Design the seal between a motor frame and the terminal box on top of it. It must keep dust and water jets out (IP55) and protect the winding leads where they enter the box. Dimensions are x, y from the centre of the seat.

- Frame seat: a flat rim, 96 x 110 mm outside and 3.5 mm wide, round an open well. The box has a flat underside that covers it.
- Four bare metal stops, Ø12, at (±38, ±34) rise 1.6 mm above the rim. The box must rest on them metal to metal, as they earth it.
- An earth boss, Ø10, at (-16, -40) passes up into the box.
- Six leads rise through a slot in the box floor, 12 x 52 mm, centred at (-29, 0). They stand in a row up to 19 mm either side of its centre and must not rub on its edges.
- Surroundings: -15 to 40 °C, with vibration.
- Quantity: 3,000 a year.

Two jobs meet in one flat piece: sealing a narrow rim and covering a sharp slot. I cut it with a steel-rule die from 2 mm NBR sheet, which stays elastic at -15 °C.

The stops fix the gap at 1.6 mm, so the rubber is squeezed by 0.4 mm, or 20%, however hard the screws are tightened. The outline follows the seat, 96 x 110 mm.

The holes for the stops are Ø13, which leaves 0.5 mm all round and keeps rubber out of the earthing contact. Beside them 3.5 mm of rubber remains, the full width of the rim. The earth boss gets the same Ø13 hole.

The window for the leads is 8 x 47 mm, smaller than the slot above it. About 2 mm of rubber therefore stands inside the metal edge on every side, and the leads touch that instead. At 23.5 mm either side of centre, it still clears the outer leads.

The model, in OpenSCAD:

```openscad
// Box gasket.

$fn = 96;

RUBBER_T = 2;
BOX_SEAT = [96, 110];
BOX_SCREWS = [76, 68];
BOX_STOP_D = 12;
GASKET_WINDOW = [8, 47];
LEAD_X = -29;
EARTH_AT = [-16, -40];

BOX_HOLES = [for (p = [[-1, -1], [1, -1], [1, 1], [-1, 1]])
    [p[0] * BOX_SCREWS[0] / 2, p[1] * BOX_SCREWS[1] / 2]];

module oblong(size, radius) {
    offset(r = radius)
        square([size[0] - 2 * radius, size[1] - 2 * radius], center = true);
}

module gasket() {
    linear_extrude(height = RUBBER_T)
        difference() {
            oblong(BOX_SEAT, 7);
            translate([LEAD_X, 0])
                oblong(GASKET_WINDOW, 3);
            for (at = concat(BOX_HOLES, [EARTH_AT]))
                translate(at)
                    circle(r = BOX_STOP_D / 2 + 0.5);
        }
}

gasket();
```
